This part feeds hydrogen and oxygen into a steam torch. The two gases must stay apart until they are inside the igniter.

The torch's tail ends in a 19 mm ball with a 9 mm bore. Its centre is the datum, with x pointing away from the torch. The igniter, at 800 °C, surrounds the torch's throat from x = -89 to -49 mm, and the gases should meet well inside it. A pinch clamp holds the ball joint: it bears on your socket's shoulder at 21 mm diameter and needs the room up to x = 12.

Hydrogen, at most 10 L/min, arrives along the axis, and purge nitrogen follows it down the same way. Oxygen, at least 6 L/min, arrives from below. Both hoses fit 6.35 mm tube. The steam goes on to bare silicon wafers, so metal is ruled out from this part on. Yearly need: 80.

Two separate gas ways, an 800 °C igniter and clean steam point to quartz glass. The piece is built up from tube in the flame: the socket is tooled, and ground to seal on the ball while no lance stands in it yet, the lance sealed in through a ring, the side stub sealed on, and the whole annealed.

Hydrogen runs in the central lance, 6.35 mm outside and 4 mm inside. The lance reaches to x = -74, which is 25 mm inside the igniter, so no mixture forms in the tail. Its last 12 mm narrow to a 2 mm nozzle. There 10 L/min leaves at 167 cm³/s / 0.0314 cm² = 53 m/s, reckoned cold.

Oxygen flows round the lance. The 16 mm body has an 11 mm bore, and in the ball's 9 mm bore a gap of 1.3 mm remains all round. The ring seal at x = 31 closes this space at the back.

The oxygen stub at x = 24 stands about 9 mm clear of the clamp. The lance's rear end, at x = 48, takes the hydrogen hose directly.

The model, in CadQuery:

```python
"""Injector. Hydrogen runs through the lance, and purge nitrogen after it; oxygen runs round it, and they meet inside the igniter."""

import cadquery as cq

TAIL_END = 524
TAIL_BALL_D = 19
NOZZLE_X = 450
INJECTOR_L = 48
OXYGEN_PORT = (24, 0, -26)
INJECTOR_D, INJECTOR_BORE, LANCE_D, LANCE_BORE, LANCE_ROOT, NOZZLE_BORE, NOZZLE_L = 16, 11, 6.35, 4, 31, 2, 12


def turned(profile):
    """A closed profile of (along, diameter), revolved about x."""
    points = [(a, d / 2) for a, d in profile]
    return cq.Workplane("XZ").polyline(points).close().revolve(360, (0, 0, 0), (1, 0, 0))


SOCKET_WALL = 3.5
TAIL_SOCKET_D, LANCE_TIP = TAIL_BALL_D + 2 * SOCKET_WALL, NOZZLE_X - TAIL_END
INJECTOR_OUTSIDE = [(0, TAIL_SOCKET_D), (7, TAIL_SOCKET_D), (12, INJECTOR_D), (LANCE_ROOT + 1, INJECTOR_D), (LANCE_ROOT + 4, LANCE_D), (INJECTOR_L, LANCE_D)]
LANCE_OUTSIDE = [(LANCE_ROOT + 1, LANCE_D), (LANCE_TIP + NOZZLE_L, LANCE_D), (LANCE_TIP, LANCE_D - LANCE_BORE + NOZZLE_BORE)]

stub = cq.Workplane("XY", origin=OXYGEN_PORT)
stub_l = -LANCE_BORE - OXYGEN_PORT[2]

injector = (
    turned([(0, 0), *INJECTOR_OUTSIDE, (INJECTOR_L, 0)])
    .union(stub.circle(LANCE_D / 2).extrude(stub_l))
    .cut(stub.circle(LANCE_BORE / 2).extrude(stub_l))
    .cut(cq.Workplane("XY").sphere((TAIL_BALL_D + 0.1) / 2, direct=(1, 0, 0)))
    .cut(cq.Workplane("YZ").circle(INJECTOR_BORE / 2).extrude(LANCE_ROOT))
    .union(turned([(LANCE_ROOT + 1, 0), *LANCE_OUTSIDE, (LANCE_TIP, 0)]))
    .cut(turned([(LANCE_TIP, 0), (LANCE_TIP, NOZZLE_BORE), (LANCE_TIP + NOZZLE_L, LANCE_BORE), (INJECTOR_L, LANCE_BORE), (INJECTOR_L, 0)]))
)

result = injector
```
